- A cover for the outer end of a plain bearing in the yoke of an underwater positioner. It keeps the bush from creeping out and grit from getting in.
- Datum: the outer face of the hub, Ø40.
- The hub's bore is Ø21. The bush in it ends 1 mm below the datum, and the fixed trunnion inside the bush ends 1.5 mm below. The cover turns with the hub and must not touch the trunnion.
- The hub offers four M2.5 threads, 7 mm deep, on a 28 mm circle.
- Load: only the light push of the bush.
- Sea water to 1000 m, open to both sides, so there is no pressure difference.
- Removed when the bush is changed. Nothing should stand out to catch a line.
- 100 a year.

With water on both sides the cover needs no seal and little strength. It is turned from 6061-T6 bar and hard anodised all over.

A pilot of Ø20.9, 1 mm long, centres it in the hub's bore and reaches exactly to the bush, so the bush cannot move outward. The trunnion ends 0.5 mm further in and stays free.

The disc is Ø37 × 7, inside the edge of the Ø40 hub. Four Ø5.3 counterbores leave 2 mm under the M2.5 heads and sink them 2.5 mm below the face. That, with the 0.8 mm outer chamfer, leaves nothing to catch a line. M2.5 × 8 screws then engage 6 mm of the hub's thread.

The part in build123d (millimetres):

```python
"""Idle hub cap."""

import math
from dataclasses import dataclass
from build123d import *

CHEEK_T = 8
HUB_L = 8
HUB_CAP_D, HUB_CAP_T, HUB_PCD, HUB_CLOCK = 37, 7, 28, -15
LEAD_IN = 0.5  # chamfer on the disc's edge next to the hub
BUSH_D = 21
BUSH_L = 15
HUB_PILOT_L = CHEEK_T + HUB_L - BUSH_L
UP = (0, 0, 1)
UNDER_FACE = (Align.CENTER, Align.CENTER, Align.MAX)
CLEARANCE = {2: 2.4, 2.5: 2.9, 3: 3.4, 4: 4.5, 5: 5.5, 6: 6.6}
SUNK_HEAD, SUNK_BY = 2.24, 0.1  # ISO 10642: head over thread, and how far it lies under the face
DRILL_POINT = 140


@dataclass(frozen=True)
class Holes:
    """Like holes: their mouths, the way these look, the drill, and what follows it."""

    name: str
    mouths: list
    way: tuple
    d: float
    depth: float
    blind: bool = False
    finish_d: float = 0  # of the tap or reamer
    finish_depth: float = 0
    pitch: float = 0  # 0 for a reamed hole
    counterbore: tuple = ()
    countersink: float = 0


def circle(pcd, count, z=0, first=0):
    angles = [math.radians(first + 360 * k / count) for k in range(count)]
    return [(pcd / 2 * math.cos(a), pcd / 2 * math.sin(a), z) for a in angles]


def passing(name, mouths, way, size, depth, counterbore=(), sunk=False):
    return Holes(name, mouths, way, CLEARANCE[size], depth, counterbore=counterbore, countersink=sunk * (SUNK_HEAD * size + 2 * SUNK_BY))


def drill(holes):
    """Cuts a set of holes into the part that is being built."""
    r = holes.d / 2
    with Locations(*[Plane(mouth, z_dir=holes.way) for mouth in holes.mouths]):
        Cylinder(r, holes.depth, align=UNDER_FACE, mode=Mode.SUBTRACT)
        if holes.finish_d:
            Cylinder(holes.finish_d / 2, holes.finish_depth, align=UNDER_FACE, mode=Mode.SUBTRACT)
        if holes.counterbore:
            Cylinder(holes.counterbore[0] / 2, holes.counterbore[1], align=UNDER_FACE, mode=Mode.SUBTRACT)
        if holes.countersink:
            Cone(0, holes.countersink / 2, holes.countersink / 2, align=UNDER_FACE, mode=Mode.SUBTRACT)
        if holes.blind:
            with Locations((0, 0, -holes.depth)):
                Cone(0, r, r / math.tan(math.radians(DRILL_POINT / 2)), align=UNDER_FACE, mode=Mode.SUBTRACT)


@dataclass(frozen=True)
class Turned:
    """Half section of a round piece. Outside and inside run upward as (diameter, z) or (diameter, z, corner radius); a groove is (from diameter, to diameter, z, width)."""

    outside: list
    inside: list = ()
    grooves: list = ()


def half_section(piece):
    inside = piece.inside or [(0, piece.outside[0][1]), (0, piece.outside[-1][1])]
    corners = list(dict.fromkeys([*piece.outside, *reversed(inside)]))
    with BuildSketch(Plane.XZ) as sketch:
        Polygon(*[(c[0] / 2, c[1]) for c in corners], align=None)
        for d, z, radius in (c for c in corners if len(c) == 3):
            fillet(sketch.vertices().sort_by_distance((d / 2, z, 0))[0], radius)
        for mouth, root, z, width in piece.grooves:
            with Locations((min(mouth, root) / 2, z)):
                Rectangle(abs(mouth - root) / 2, width, align=Align.MIN, mode=Mode.SUBTRACT)
    return sketch.sketch


def land(d, z0, z1, below=0, above=0):
    """An outside diameter from z0 to z1, with a chamfer at either end."""
    return [*[(d - 2 * below, z0)] * bool(below), (d, z0 + below), (d, z1 - above), *[(d - 2 * above, z1)] * bool(above)]


HUB_GRIP = 2
HUB_COUNTERBORE = 5.3  # for an M2.5 head
IDLE_HUB_CAP = Turned([*land(BUSH_D - 0.1, -HUB_PILOT_L, 0, below=0.3), *land(HUB_CAP_D, 0, HUB_CAP_T, LEAD_IN, 0.8)])
IDLE_HUB_SCREWS = passing("screws", circle(HUB_PCD, 4, HUB_CAP_T, HUB_CLOCK), UP, 2.5, HUB_CAP_T, (HUB_COUNTERBORE, HUB_CAP_T - HUB_GRIP))

with BuildPart() as cap:
    revolve(half_section(IDLE_HUB_CAP), Axis.Z)
    drill(IDLE_HUB_SCREWS)

result = cap.part
```
